Motor shaft, 3,500 rpm, 35 N m peak. Positions from the mounting face, plus is outward.
- Pulley sleeve: bore 19 mm, 41 mm deep, against a shoulder at +6; key 6 × 6 × 28, middle at +23; M6 screw in the end.
- Belt: 1,300 N at +36.5.
- Seal lips on 24 mm, -5.5 to -12.5.
- Front bearing: bore 25, -17 to -37.6, a 1 mm shim on each side, circlip in front.
- Brake hub: bore 30, -38.6 to -74; key 8 × 7 × 22, middle at -58; 12 N m.
- Rotor cores and rings: bore 32, -98 to -211, shrunk on from the rear.
- Rear bearing: bore 20, -237 to -251.
- Resolver rotor: bore 12, -257 to -279, held by an M10 × 1 nut.
- A cover at -288.6.
- 3,000 a year.

Parts go on from both ends, so the diameters fall both ways from a 36 mm collar between brake and rotor. Sleeve, brake hub, rotor, rear bearing and resolver each get a shoulder from these steps.

The highest nominal stress is where the front key seat begins. With 1,300 N × 27.5 mm on about 540 mm³, bending is 66 MPa, and 35 N m adds 29 MPa of shear. C45 should carry that with room for the notch, so no alloy steel is needed.

I turn it from bar between centres, mill both key seats, and grind the bearing, rotor and sleeve seats. Both ends have a 60° centre, because a flat tail would give the second one no hold. The tail's is 2.5 mm with a 5.3 mm mouth, which leaves 1.7 mm of wall under the M10 × 1 thread; at 5.5 mm deep it ends 3.5 mm short of the thread's relief. The land under the seal is induction hardened and ground to Ra 0.2, because the lips would wear a groove into soft steel.

The rotor's seat is 32.05 mm, so the warm cores shrink on with 0.05 mm. Behind it a 26 mm neck lets them pass freely. The tail ends at -287.5, 1.1 mm short of the cover. A relief lets the M10 × 1 thread run out.

The part in CadQuery (millimetres):

```python
"""Shaft."""

import math
import cadquery as cq

LEAD_IN = 0.5
SLIP = 0.04                      # play of a register or sliding seat, taken off the shaft
SHRINK_FIT = 0.05
K_FIT = 0.01                     # the middle of a k6 seat
FLANGE_LENGTH = 21
SEAL_BORE = 24
FRONT_BEARING = (25, 52, 20.6)
FRONT_BEARING_AT = -17
HOUSING_LENGTH = 245
HOUSING_END = -FLANGE_LENGTH - HOUSING_LENGTH
REAR_BEARING, REAR_BEARING_AT = (20, 47, 14), 15      # 6204
RESOLVER_BORE = 12
RESOLVER_LENGTH = 22
RESOLVER_AT = 9
RESOLVER_END = RESOLVER_AT - RESOLVER_LENGTH
STACK_LENGTH = 105
STACK_AT = -102
STACK_END = STACK_AT - STACK_LENGTH
CORE_BORE = 32
BALANCE_THICKNESS = 4
BRAKE_SEAT_D = 30
BRAKE_END = -74
SHIM = (25, 35, 1)
END_D, END_LENGTH, SHOULDER_AT = 19, 40, 6
SHAFT_TIP = SHOULDER_AT + END_LENGTH
CENTRE_THREAD = 6
CENTRE_DEPTH = 16
SEAL_LAND_END, COLLAR_D, NECK_D = -13, 36, 26
CIRCLIP_GROOVE_D = 23.9
CIRCLIP_GROOVE_WIDTH = 1.3
TAIL_THREAD = 10
TAIL_LENGTH = 8.5
TAIL_RELIEF_D = 8.5
TAIL_RELIEF = 2
TAIL_CENTRE_D, TAIL_CENTRE_MOUTH, TAIL_CENTRE_DEPTH = 2.5, 5.3, 5.5      # for turning and grinding between centres
END_KEY, END_KEY_AT = (6, 6, 28, 3.5, 2.8), 23
HUB_KEY = (8, 7, 22, 4, 3.3)
BRAKE_KEY_AT = -58


def keyseat(key, diameter, at):
    """The floor of a key's seat on the +x side of a shaft."""
    width, _, length, depth, _ = key
    return cq.Workplane("YZ").workplane(offset=diameter / 2 - depth).center(0, at).slot2D(length, width, 90)


ROTOR_AT = STACK_AT + BALANCE_THICKNESS
ROTOR_END = STACK_END - BALANCE_THICKNESS
FRONT_BEARING_END = FRONT_BEARING_AT - FRONT_BEARING[2]
BRAKE_NOSE, CIRCLIP_AT = FRONT_BEARING_END - SHIM[2], FRONT_BEARING_AT + SHIM[2]
BRAKE_SEAT_START = BRAKE_NOSE - LEAD_IN
REAR_SHOULDER = HOUSING_END + REAR_BEARING_AT + REAR_BEARING[2]
RESOLVER_SHOULDER = HOUSING_END + RESOLVER_AT
TAIL_START = HOUSING_END + RESOLVER_END + TAIL_RELIEF + 0.5
SHAFT_END = HOUSING_END + RESOLVER_END - TAIL_LENGTH
FRONT_STEPS = [(END_D + K_FIT, SHAFT_TIP, SHOULDER_AT), (SEAL_BORE, SHOULDER_AT, SEAL_LAND_END), (FRONT_BEARING[0] + K_FIT, SEAL_LAND_END, BRAKE_SEAT_START),
               (BRAKE_SEAT_D - SLIP, BRAKE_SEAT_START, BRAKE_END), (COLLAR_D, BRAKE_END, BRAKE_END - 5)]
REAR_STEPS = [(TAIL_THREAD, SHAFT_END, TAIL_START), (RESOLVER_BORE - SLIP / 2, TAIL_START, RESOLVER_SHOULDER), (REAR_BEARING[0] + K_FIT, RESOLVER_SHOULDER, REAR_SHOULDER),
              (NECK_D, REAR_SHOULDER, ROTOR_END - 1), (CORE_BORE + SHRINK_FIT, ROTOR_END - 1, ROTOR_AT), (COLLAR_D, ROTOR_AT, BRAKE_END - 5)]


def stepped(steps):
    """The (radius, z) profile of shaft steps, each with a lead-in; a step that is no higher than its lead-in is all lead-in."""
    profile = []
    for diameter, start, end in steps:
        foot, top, way = diameter / 2 - LEAD_IN, diameter / 2, math.copysign(1, end - start)
        if profile and foot < profile[-1][0] + 0.1:
            profile[-1] = (profile[-1][0], start + way * (profile[-1][0] - foot))
        else:
            profile.append((foot, start))
        profile += [(top, start + way * LEAD_IN), (top, end)]
    return profile


shaft = (
    cq.Workplane("XZ")
    .polyline([(0, SHAFT_TIP), *stepped(FRONT_STEPS)[:-1], *reversed(stepped(REAR_STEPS)[:-1]), (0, SHAFT_END)])
    .close()
    .revolve(360, (0, 0), (0, 1))
)
for root, width, at in ((CIRCLIP_GROOVE_D, CIRCLIP_GROOVE_WIDTH, CIRCLIP_AT), (TAIL_RELIEF_D, TAIL_RELIEF, TAIL_START - TAIL_RELIEF)):
    shaft = shaft.cut(cq.Workplane("XY", origin=(0, 0, at)).circle(COLLAR_D / 2).circle(root / 2).extrude(width))
shaft = shaft.cut(keyseat(END_KEY, END_D, END_KEY_AT).extrude(END_D))
shaft = shaft.cut(keyseat(HUB_KEY, BRAKE_SEAT_D, BRAKE_KEY_AT).extrude(END_D))
shaft = (
    shaft.faces(">Z").workplane(origin=(0, 0, SHAFT_TIP))
    .cskHole(CENTRE_THREAD, CENTRE_THREAD + 2, 60, CENTRE_DEPTH)
)
shaft = (
    shaft.faces("<Z").workplane(origin=(0, 0, SHAFT_END))
    .cskHole(TAIL_CENTRE_D, TAIL_CENTRE_MOUTH, 60, TAIL_CENTRE_DEPTH)
)

result = shaft
```
